- Cylinder of the pressure compensator in an oil-filled thruster motor: it guides a spring-loaded piston and holds a rolling diaphragm's bead. Sea water inside, oil behind the diaphragm.
- Datum: the housing's seat face, x away from the motor.
- Housing: seat 46.6 mm across. A recess in it, 41.6 mm across and 1.6 deep, takes the bead: 2 high, 37.2 mm inside. The diaphragm is 0.6 thick.
- Diaphragm: works in a 34 mm cylinder. Piston: 28 mm diameter, 12 long; its open end moves between x 8.6 and 20.6.
- Spring: 20 mm outside, seat at x 26, 22 N with the motor full.
- A screwed dome presses the part home at x 3. Its hollow: 38 mm to x 23.1, then 25 mm to x 28.5.
- The part must not turn with the dome; a 2 mm pin in the housing, at x 1.5, points inward, ending 21 mm from the axis.
- An M3 screw along the axis holds the piston back during filling.
- 80 a year.

Rubber must not be dragged round as the dome is screwed in, so the dome turns on this part instead. Acetal slides well on aluminium, doesn't corrode and turns cleanly from rod.

The bore is 34 mm, then steps to a 21 mm pocket for the spring. The step lies at x 20.6, where the piston stops when warm oil pushes it back. Walls are 1.9 mm thick, which leaves 0.1 mm to the dome. They carry little: the oil stands only about 0.3 bar above the sea.

A flange 3 mm thick and 44.6 mm across stops on the housing. The bead is therefore squeezed from 2 to 1.6 mm, 20%, however hard the dome is tightened. A 1 mm lip reaches into the recess inside the bead and leaves 0.6 mm for the diaphragm, so the bead can't pull inward.

A notch 2.3 mm wide takes the pin. It is milled from the side, which gives it a flat floor 20.8 mm from the axis, at the full width; that clears the pin's end by 0.2 mm. Milled along the axis, the notch would end in a half round, only 1.3 mm wide where the pin ends, 21 mm from the axis, and the pin's corners would foul it. The 3.4 mm hole in the end passes the filling screw, and later lets in the sea.

CAD program (CadQuery, mm):

```python
"""Tunnel cup. Here x runs toward the motor, and the housing's seat face lies at x 11: the brief's x is 11 minus this one."""

import cadquery as cq

CLEARANCE = {2: 2.4, 3: 3.4, 4: 4.5, 5: 5.5, 6: 6.6}  # ISO 273 medium holes

DIAPHRAGM_X = 11
WALL_X = 15
ROLL_T = 0.6
PISTON_L = 12
SWELL = 4
SPRING_D = 20
CUP_WALL = 1.9
CUP_FLANGE_T = 3
CUP_FLANGE_W = 5.3
CUP_LIP = 1.2
CUP_NOTCH_W = 2.3
RECESS_DEPTH = 1.6
RECESS_W = 3.8
DOME_RIM, BEAD_FLOOR = DIAPHRAGM_X - CUP_FLANGE_T, DIAPHRAGM_X + RECESS_DEPTH

stator = 40
stroke = 8  # of the compensator
spring_seat = -15  # the station of its seat in the cup

thread = stator + 2
bore = thread / 2 - 4
crown = WALL_X - stroke - ROLL_T
skirt = crown - PISTON_L


def cup_hollow(out=0, ahead=0):
    """The steps of the cup's inside, from the spring's seat to the cylinder, set off outward and forward."""
    seat, step, pocket = spring_seat - ahead, skirt - SWELL - ahead, SPRING_D / 2 + 0.5 + out
    return [(seat, pocket), (step, pocket), (step, bore + out)]


def cup_profile():
    """The compensator's cylinder. Its lip holds the diaphragm's bead in the recess."""
    steps, flange, lip = cup_hollow(CUP_WALL, CUP_WALL), bore + CUP_FLANGE_W, BEAD_FLOOR - ROLL_T
    outside = [
        *steps,
        (DOME_RIM, bore + CUP_WALL),
        (DOME_RIM, flange),
        (DIAPHRAGM_X, flange),
        (DIAPHRAGM_X, bore + CUP_LIP),
        (lip, bore + CUP_LIP),
    ]
    inside = [
        (steps[0][0], CLEARANCE[3] / 2),
        (spring_seat, CLEARANCE[3] / 2),
        *cup_hollow(),
        (lip - 0.5, bore),
        (lip, bore + 0.5),
    ]
    return outside + inside[::-1]


piece = cq.Workplane("XY").polyline(cup_profile()).close().revolve(360, (0, 0, 0), (1, 0, 0))

notch = (
    cq.Workplane("YZ", origin=(DOME_RIM, 0, 0))
    .moveTo(bore + RECESS_W + 3 * CUP_NOTCH_W / 2, 0)
    .rect(3 * CUP_NOTCH_W, CUP_NOTCH_W)  # a flat floor, clear of the pin's corners
    .extrude(CUP_FLANGE_T)
)

result = piece.cut(notch)
```
